- Closes the rear of an arm-joint motor and holds its rotor bearing, brake and driver board.
- Datum: z = 0 at the step in the case that stops the plate; z to the rear.
- Case: 52 bore from z = 0 to its end at z = 5.5. Behind that the free opening is 48 across. In front of the step the bore is 51, its edge chamfered 0.3. Outside, the case is 59.96 across and slides into a 60 bore in the arm's link.
- Bearing: 10 × 15 × 4, from z = -4.5 to -0.5.
- Rotor: rear face at z = -2.5, with a recess 20 across reaching z = -6.
- Motor winding: inside diameter 33.8, ends at z = -0.5.
- Brake: body 28 across, 3 thick, from z = -0.5; its disc and two encoder rings turn behind it, up to z = 6.2.
- Board: 41 across, on z = 6.5, two M3 screws on a 36 circle.
- Motor leads need a 4 mm way, 18 mm from the axis.
- Brake torque 0.5 N m; 4,500 rpm.
- Quantity: 40 a year.

Length is scarce here, so the bearing goes inside the rotor. A boss 19 mm across reaches into the rotor's 20 mm recess and holds the bearing in a 15 mm seat. Behind it a pocket 28 mm across and 7 mm deep takes the brake, its disc and the encoder rings. A web only 1.5 mm thick joins the boss to the pocket's wall, which is enough for 0.5 N m.

The plate is turned in 6061, with the outside and the bearing seat cut together so that the rotor runs true in the case. The rim is 52.03 mm across, a 0.03 mm press in the case, and 5 mm thick. It ends half a millimetre inside the case, so the case's own end can seat.

The case's step is only 0.5 mm wide, so the plate's front chamfer is 0.2 mm. With a 0.5 mm chamfer its flat face would end at 51.03 mm across, while the flat of the step begins at 51.6 mm: they would never meet, and the plate would slide nearly 0.3 mm too far before the chamfers stopped it. With 0.2 mm the flat reaches 51.63 mm, which overlaps the step's by only 0.015 mm, too little for a stop. The case's designer is therefore asked to cut the step's chamfer from 0.3 to 0.1 mm. Its flat then begins at 51.2 mm, and the two meet over a ring 0.2 mm wide.

The press is light because it swells the case, which has only 0.04 mm to slide into the link. A 0.06 mm press would swell the outside of the case by nearly 0.05 mm. The 0.03 mm press swells it by half as much, and still holds over 8 N m.

The board has to stand further back, so a raised ring 46 mm across carries it to z = 6.5 and still passes the 48 mm opening. The two M3 threads and the 4 mm lead hole run through the solid ring outside the brake pocket.

CAD program (build123d, mm):

```python
"""Shoulder end plate. z runs to the rear; the brief's z = 0 is z = 36.5 here."""

import math
from collections import namedtuple
from build123d import *

X, Y, Z = Vector(1, 0, 0), Vector(0, 1, 0), Vector(0, 0, 1)
LEAD_IN = 0.5
SLIP = 0.04  # added to the bores in which the bearing and the brake are bonded
Module = namedtuple("Module", "name d tube case output rotor stack screws rollers pin_angle ratio barrel hub hatch rated peak speed")
BIG = Module("Shoulder", 60, 70, 47, 18, 31, 14, 6, 2, 45, 120, 62, 46, 48, 50, 70, 225)
THIN_ROLLER_W = 5
END_PLATE_BOSS = 46
MODULE_WALL = 4.5
COIL_Z = 20
SHAFT_BEARING_Z = 32
BRAKE_Z = 36
SERVO_BOARD_Z = 43
LEAD_WAY = 4
END_PLATE_TIGHT = 0.03  # a tighter press swells the case until it no longer slides into the link
END_PLATE_EDGE = 0.2  # front chamfer, small so that the flat face reaches the case's step
DOWN = (Align.CENTER, Align.CENTER, Align.MAX)


def polar(r, angle):
    return r * math.cos(math.radians(angle)), r * math.sin(math.radians(angle))


def circle(d, count, start=0):
    """Evenly spaced spots on a bolt circle."""
    return [polar(d / 2, start + 360 * k / count) for k in range(count)]


def on_z(z, spots):
    return [(u, v, z) for u, v in spots]


def facing(point, way):
    """A place at the point, with its z along way."""
    way = Vector(way).normalized()
    across = Y if abs(way.X) > 0.99 else X - way * way.X
    return Location(Plane(point, x_dir=across, z_dir=way))


def drill(points, way, d, depth, mode=Mode.SUBTRACT):
    """Round holes (or posts) from the points; way points back at the drill."""
    with Locations(*[facing(p, way) for p in points]):
        Cylinder(d / 2, depth, align=DOWN, mode=mode)


def turned(corners, axis=Axis.Z, mode=Mode.ADD):
    """Revolves corners (diameter, height) or (diameter, height, chamfer) about the axis."""
    points = []
    for before, corner, after in zip(corners[-1:] + corners[:-1], corners, corners[1:] + corners[:1]):
        here = Vector(corner[0] / 2, corner[1])
        points += [here + (Vector(n[0] / 2, n[1]) - here).normalized() * corner[2] for n in (before, after)] if len(corner) > 2 else [here]
    across = Y if abs(axis.direction.X) > 0.99 else X
    revolve(Face(Wire.make_polygon([axis.position + across * p.X + axis.direction * p.Y for p in points])), axis, mode=mode)


SERVO_BOARD_SPOTS, LEAD_WAYS = circle(36, 2), [polar(18, 90)]


def module_bore(m):
    return m.d - 2 * MODULE_WALL


def set_back(m):
    """How far a second crossed roller moves the gear, the motor and the driver."""
    return (m.rollers - 1) * THIN_ROLLER_W


def end_plate_z(m):
    return COIL_Z + m.stack + 2.5


m = BIG

outside, web, face = module_bore(m) + 1 + END_PLATE_TIGHT, BRAKE_Z - 1.5, end_plate_z(m)
step = [(31.6, web), (31.6, face)] if face > web else []
rim = min(SERVO_BOARD_Z, m.case - set_back(m) - LEAD_IN)  # it stays inside the case, whose end seats in the link
boss = [(END_PLATE_BOSS, rim), (END_PLATE_BOSS, SERVO_BOARD_Z, 0.3)] if rim < SERVO_BOARD_Z else []
with BuildPart() as part:
    turned([(15 + SLIP, SHAFT_BEARING_Z, 0.3), (19, SHAFT_BEARING_Z), (19, web), *step, (outside, face, END_PLATE_EDGE), (outside, rim, 0.3), *boss, (28 + SLIP, SERVO_BOARD_Z, 0.3), (28 + SLIP, BRAKE_Z), (15 + SLIP, BRAKE_Z)])
    drill(on_z(SERVO_BOARD_Z, SERVO_BOARD_SPOTS), Z, 3, SERVO_BOARD_Z - face)
    drill(on_z(SERVO_BOARD_Z, LEAD_WAYS), Z, LEAD_WAY, SERVO_BOARD_Z - face)

result = part.part
```
